A robot's elbow housing has a service opening on its side, and this part closes it. Fitters open it to reach a motor and its plugs.

Coordinates lie in the joint face, from the elbow's axis, x toward the rear and z up:
- opening: x −46 to 38, z −80 to 76, corners of radius 24
- the housing's rounded outline at the joint: about x −62 to 59, z −105 to 96
- four M4 threads, 9 mm deep, at (−53.5, 48), (−53.5, −46), (45, 36) and (45, −36)
- a flat rubber gasket, 0.8 mm thick when squeezed

The elbow swings through the cell beside torch hoses, so nothing on the outside may catch them. Leads may bulge a little out of the opening. Spray and dust must stay out, to IP54. There is no load beyond the gasket and an occasional knock. 300 a year.

Hoses must slide off, so the lid carries on the housing's outline and rounds over into a low dome, 24 mm high. A flat sheet would leave a square edge all round. Such a dome is cheap as an A356 sand casting at 300 a year, and its weight on the arm stays low.

The inside is one open hollow over the service opening, with 25° sides that leave the sand easily. It gives the leads some room and leaves 5 mm of metal at the middle of the top, but only about 3 mm over the upper rear corner, which is near the least for a sand casting. Round it stays a land at least 13 mm wide, which is faced flat for the gasket.

The four screws go down 8 mm counterbores, which leave 8 mm under each head. So the outer edges of the heads lie about 1 mm below the dome's slope; with 12 mm under them they would stand out by 2 to 3 mm and catch hoses. At the front the dome is steep, and counterbores 10 mm wide would leave a rim only about 0.5 mm thick beside their floors. These leave about 1.5 mm.

The screws are M4 × 16, which reach 16 − 8 − 0.8 = 7.2 mm into the housing, short of the thread's end at 9 mm; an M4 × 20 would run past it.

The model, in build123d:

```python
"""Elbow lid. As drawn, its joint face lies on z = 0, the dome rises toward +z, and the brief's z runs along y."""

import functools
import math
from bisect import bisect
from itertools import accumulate
from typing import NamedTuple
from build123d import *

class Reducer(NamedTuple):
    """Mounting sizes of a bought reducer. Its flange lies on z = 0 and its output looks toward +z."""

    flange_d: float
    flange_t: float
    pcd: float
    screws: int
    thread: int
    spigot_d: float
    spigot_h: float
    body_d: float
    body_h: float
    out_d: float
    out_h: float
    out_pcd: float
    out_screws: int
    out_thread: int
    out_depth: float


class Holes(NamedTuple):
    """Like round features on one face, whose z points out of the metal.

    kind: "drill", "ream", "tap" (blind), "tap through", "bore" (H7, with a lead-in), "pocket", "spot" (cleared up to `depth` above the face),
    "notch" (a slot that runs out away from the face's origin), or "slot" (a short, shut one that points at that origin).
    head: diameter and depth of a counterbore.
    """

    face: Plane
    at: list
    d: float
    depth: float
    kind: str = "drill"
    head: tuple = ()


def facing(origin, normal):
    """A face at origin. Its sketch stands upright, or runs along x if the face is level."""
    return Plane(origin, (1, 0, 0) if normal[2] else Vector(0, 0, 1).cross(Vector(normal)), normal)


def polar(r, angle):
    return r * math.cos(math.radians(angle)), r * math.sin(math.radians(angle))


def ring(pcd, count, start=None):
    """Points on a bolt circle; they straddle the x axis unless a start angle is given."""
    return [polar(pcd / 2, (180 / count if start is None else start) + k * 360 / count) for k in range(count)]


def grid(xs, ys):
    return [(x, y) for x in xs for y in ys]


def square(w, h=None):
    return grid((-w / 2, w / 2), (-(h or w) / 2, (h or w) / 2))


UP = (0, 0, 1)
FRONT = (-1, 0, 0)
REAR = (1, 0, 0)
LEFT = (0, -1, 0)
RIGHT = (0, 1, 0)
CENTRE = [(0, 0)]
DRAFT = 2
SLOPE = math.tan(math.radians(DRAFT))
LEAD_IN = 0.8
PITCH = {3: 0.5, 4: 0.7, 5: 0.8, 6: 1, 8: 1.25, 10: 1.5, 12: 1.75, 16: 2, 20: 2.5, 25: 1.5}
CLEAR = {3: 3.4, 4: 4.5, 5: 5.5, 6: 6.6, 8: 9, 10: 11, 12: 13.5, 16: 18}
SLOT_RUN = 2
NOTCH_W, NOTCH_RUN = 4, 12  # an axis is at zero when one gauge blade enters the notches on both sides of it
J3_GEAR = Reducer(159, 16, 146, 16, 6, 112, 10, 130, 44, 108, 50, 84, 12, 8, 18)
J4_GEAR = Reducer(95, 8, 84, 12, 3, 74, 25.5, 74, 16, 62, 19, 46, 8, 4, 6)
NOSE_X = -151
NOSE_BORE = 100
NOSE_PCD = 117
CASE_ROWS = [(-118, -62, 56, -103, 96, (7, 3, 6, 3)), (-76, -62, 70, -111, 98, (7, 3.4, 4.5, 3.4)), (-34, -62, 77, -114, 99, (6, 4, 3.4, 4)), (8, -62, 77, -114, 99, (5, 4, 3, 4)),
             (50, -64, 77, -111, 96, (3.6, 3.6, 2.8, 3.6)), (70, -65, 76, -98, 89, (2.8, 2.8, 2.4, 2.8)), (84, -65, 72, -76, 76, 2.2)]
CASE_Y0 = -108
CASE_Y1 = 92
CASE_X1 = 80
J3_BOSS_R = 85
BAR_X0 = -88
BAR_X1 = 24
BAR_Y = 42
BAR_Z = 112
LID_H, LID_WALL, LID_GRIP, LID_MOUTH = 24, 5, 8, (-46, 38, -80, 76)  # the grip sinks the screws' heads below the dome's slope; mouth: x0, x1, z0, z1
HATCH_W = 104
J3_SPIGOT_D = 128
J3_INLET_Y = 81
PEG_X = -111
PEG_Z = 45
PEG_STUD = 20
PEG_STUD_L = 30
J4_SEAT_X, J4_MOTOR_X, J4_CENTRES, J4_WALL = -116, -53, 72.34, 13
ROLLER_W = 13
ROLLER_SUNK = 2
ROLLER_X1 = NOSE_X + ROLLER_SUNK + ROLLER_W
SLIDE_T = 5
SLIDE_SCREWS = square(20, 72)


def section(x, y0, y1, z0, z1, n):
    """A rounded outline across X, whose halves lean in from the parting at z = 0. n is its fullness, or that of each corner."""
    y, half, edges = (y0 + y1) / 2, (y1 - y0) / 2, []
    corners = n if isinstance(n, tuple) else (n,) * 4
    for high, powers in ((z1, corners[:2]), (z0, corners[2:])):
        lean, fine = SLOPE * abs(high) * min(min(corners) - 2, 1), []
        for k in range(401):
            t, power = k * math.pi / 400, 2 / powers[k > 200]
            rise = math.sin(t) ** power if 0 < k < 400 else 0
            fine.append(Vector(x, y + (half - lean * rise) * math.copysign(abs(math.cos(t)) ** power, math.cos(t)), high * rise))
        run = [0, *accumulate((b - a).length for a, b in zip(fine, fine[1:]))]
        spots = [(bisect(run, s := run[-1] * k / 16) - 1, s) for k in range(1, 16)]
        points = [fine[0], *(fine[i] + (fine[i + 1] - fine[i]) * ((s - run[i]) / (run[i + 1] - run[i])) for i, s in spots), fine[-1]]
        ways = [Vector(0, -lean, way * high).normalized() * (run[-1] / 16) for way in (1, -1)]
        edges.append(Edge.make_spline(points, ways, parameters=list(range(17)), scale=False))
    return Wire(edges)


def flowing(rows, wall=0, at=Plane.XY, ruled=False):
    """A smooth solid along X through rows (x, y0, y1, z0, z1, n); with wall, the room inside it."""
    return Solid.make_loft([at * section(x, y0 + wall, y1 - wall, z0 + wall, z1 - wall, n) for x, y0, y1, z0, z1, n in rows], ruled)


def corded(circles, inset=0):
    """The outline that a cord makes round circles (x, y, radius), listed counter-clockwise."""
    circles = [(Vector(x, y), r - inset) for x, y, r in circles]
    pairs = list(zip(circles, circles[1:] + circles[:1]))
    turns = [math.degrees(math.atan2((b - a).Y, (b - a).X) - math.acos((ra - rb) / (b - a).length)) for (a, ra), (b, rb) in pairs]
    edges = []
    for k, ((a, ra), (b, rb)) in enumerate(pairs):
        span = (turns[k] - turns[k - 1]) % 360
        edges.append(Edge.make_three_point_arc(*(a + Vector(polar(ra, turns[k - 1] + span * f)) for f in (0, 0.5, 1))))
        edges.append(Edge.make_line(a + Vector(polar(ra, turns[k])), b + Vector(polar(rb, turns[k]))))
    return Face(Wire(edges))


def panel(x0, x1, y0, y1, r):
    """A rectangle with round corners."""
    return corded([(x0 + r, y0 + r, r), (x1 - r, y0 + r, r), (x1 - r, y1 - r, r), (x0 + r, y1 - r, r)])


def drafted(plane, outline, up, down=0, angle=DRAFT):
    """An outline on a parting plane, drawn out to one or both sides with draft."""
    halves = [Solid.extrude_taper(plane * outline, plane.z_dir * way, angle) for way in (up, -down) if way]
    return halves[0].fuse(halves[1]) if len(halves) > 1 else halves[0]


def half(outline, plane=Plane.XY):
    """A half section (r, z), ready to be revolved about the plane's z axis."""
    return Face(Wire.make_polygon([plane.from_local_coords((r, 0, z)) for r, z in outline]))


def spun(outline, plane=Plane.XY):
    """A half section revolved about the plane's z axis."""
    return Solid.revolve(half(outline, plane), 360, Axis(plane.origin, plane.z_dir))


def radial_slot(spot, width, runs):
    """A slot that points at the origin; the centres of its ends lie `runs` further out than the spot."""
    ends = [Vector(spot) + Vector(spot).normalized() * run for run in runs]
    return corded([(end.X, end.Y, width / 2) for end in ends])


def cutters(*tables):
    """The solids that tables of holes take away."""
    solids = []
    for face, at, d, depth, kind, head in tables:
        r = d / 2
        if kind in ("notch", "slot"):
            runs = (0, NOTCH_RUN) if kind == "notch" else (-SLOT_RUN / 2, SLOT_RUN / 2)
            solids += [Solid.extrude(face * radial_slot(spot, d, runs), face.z_dir * -depth) for spot in at]
            continue
        side = [(r, 0), (r, -depth)]
        if kind == "tap":
            side += [(r - PITCH[d] / 2, -depth), (r - PITCH[d] / 2, -depth - 3 * PITCH[d])]
        elif kind == "bore":
            side = [(r + LEAD_IN, 0), (r, -LEAD_IN), (r, -depth)]
        elif kind == "spot":
            side = [(r, depth), (r, 0)]
        if head:
            side = [(head[0] / 2, 0), (head[0] / 2, -head[1]), (r, -head[1]), *side[1:]]
        tool = spun([(0, side[0][1]), *side, (0, side[-1][1])])
        solids += [face.location * Pos(x, y) * tool for x, y in at]
    return solids


def clearing(tapped, top, head=(), face=Plane.XY):
    """Clearance holes that match tapped ones, in a piece that lies on `face` and is `top` thick."""
    return Holes(face.offset(top), tapped.at, CLEAR[tapped.d], top, "drill", head)


def case_threads(gear, face, depth, kind="tap"):
    return Holes(face, ring(gear.pcd, gear.screws), gear.thread, depth, kind)


def zero_notch(face, r, angle, depth):
    return Holes(face, [polar(r, angle)], NOTCH_W, depth, "notch")


NOSE_FACE, ROLLER_SEAT, J4_SEAT = (facing((x, 0, 0), FRONT) for x in (NOSE_X, ROLLER_X1, J4_SEAT_X))
LID_FACE, J3_BOSS_FACE, HATCH_FACE = facing((0, CASE_Y0, 0), LEFT), facing((0, CASE_Y1, 0), RIGHT), facing((CASE_X1, 0, 0), REAR)
J4_SLIDE_FACE = Plane((J4_MOTOR_X - SLIDE_T, 0, -J4_CENTRES), UP, REAR)
BAR_FACE, PEG_FACE = Plane.XY.offset(BAR_Z), facing((PEG_X, CASE_Y1, PEG_Z), RIGHT)
ELBOW_HOLES = {
    "Forearm bearing seat": Holes(NOSE_FACE, CENTRE, NOSE_BORE, ROLLER_X1 - NOSE_X, "bore"),
    "Room for the J4 reducer": Holes(ROLLER_SEAT, CENTRE, J4_GEAR.flange_d + 0.5, J4_SEAT_X - ROLLER_X1, "pocket"),
    "J4 reducer seat": Holes(J4_SEAT, CENTRE, J4_GEAR.spigot_d, J4_WALL + 1, "bore"),
    "J4 reducer screws": case_threads(J4_GEAR, J4_SEAT, 9, "tap"),
    "Nose ring screws": Holes(NOSE_FACE, ring(NOSE_PCD, 8), 4, 12, "tap"),
    "J3 flange seat": Holes(J3_BOSS_FACE, CENTRE, J3_SPIGOT_D, 28, "bore"),
    "J3 reducer screws": case_threads(J3_GEAR, J3_BOSS_FACE, 18),
    "J3 zero notch": zero_notch(J3_BOSS_FACE, J3_BOSS_R - 1, 135, 6),
    "Stop peg thread": Holes(PEG_FACE, CENTRE, PEG_STUD, PEG_STUD_L + 4, "tap"),
    "Way to the J3 grease inlet": Holes(facing((0, J3_INLET_Y, J3_BOSS_R + 1), UP), CENTRE, 11, J3_BOSS_R + 2 - J3_SPIGOT_D / 2),
    "Lid screws": Holes(LID_FACE, [(-53.5, 48), (-53.5, -46), (45, 36), (45, -36)], 4, 9, "tap"),
    "Hatch screws": Holes(HATCH_FACE, grid((-HATCH_W / 2 - 5.5, HATCH_W / 2 + 5.5), (-80, -42, -4)), 4, 9, "tap"),
    "J4 motor plate seats": Holes(J4_SLIDE_FACE, SLIDE_SCREWS, 14, 4, "spot"),
    "J4 motor plate screws": Holes(J4_SLIDE_FACE, SLIDE_SCREWS, 4, 9, "tap"),
    "Load pad threads": Holes(BAR_FACE, grid((BAR_X0 + 22, BAR_X1 - 18), (-BAR_Y, BAR_Y)), 8, 11, "tap"),
}
LID_AXIS = Plane((0, 0, 0), UP, RIGHT)
LID_HOLES = {"Screws": clearing(ELBOW_HOLES["Lid screws"], LID_H, (8, LID_H - LID_GRIP))}


@functools.cache
def lid_casting():
    _, x0, x1, z0, z1, n = CASE_ROWS[0]
    rim = (x0, x1 + 3.5, z0 - 2, z1 + 0.5)  # the case's outline at the joint
    steps = [(-2, -0.2, -0.2), (7, 1, 3), (14, 4, 10), (20, 10, 20), (LID_H, 22, 34)]  # height, inset at the front, inset elsewhere
    with BuildPart() as lid:
        add(flowing([(h, rim[0] + f, rim[1] - d, rim[2] + d, rim[3] - d, (n[1], n[0], n[3], n[2])) for h, f, d in steps], at=LID_AXIS))
    return lid.part


@functools.cache
def lid_core():
    with BuildPart() as core:
        add(drafted(Plane.XY.offset(-2), panel(*LID_MOUTH, 24), LID_H + 2 - LID_WALL, angle=25))
        fillet(core.edges().group_by(Axis.Z)[-1], 6)
    return core.part


with BuildPart() as lid:
    add(lid_casting())
    add(lid_core(), mode=Mode.SUBTRACT)
    split(bisect_by=Plane.XY, keep=Keep.TOP)
    add(cutters(*LID_HOLES.values()), mode=Mode.SUBTRACT)

result = lid.part
```
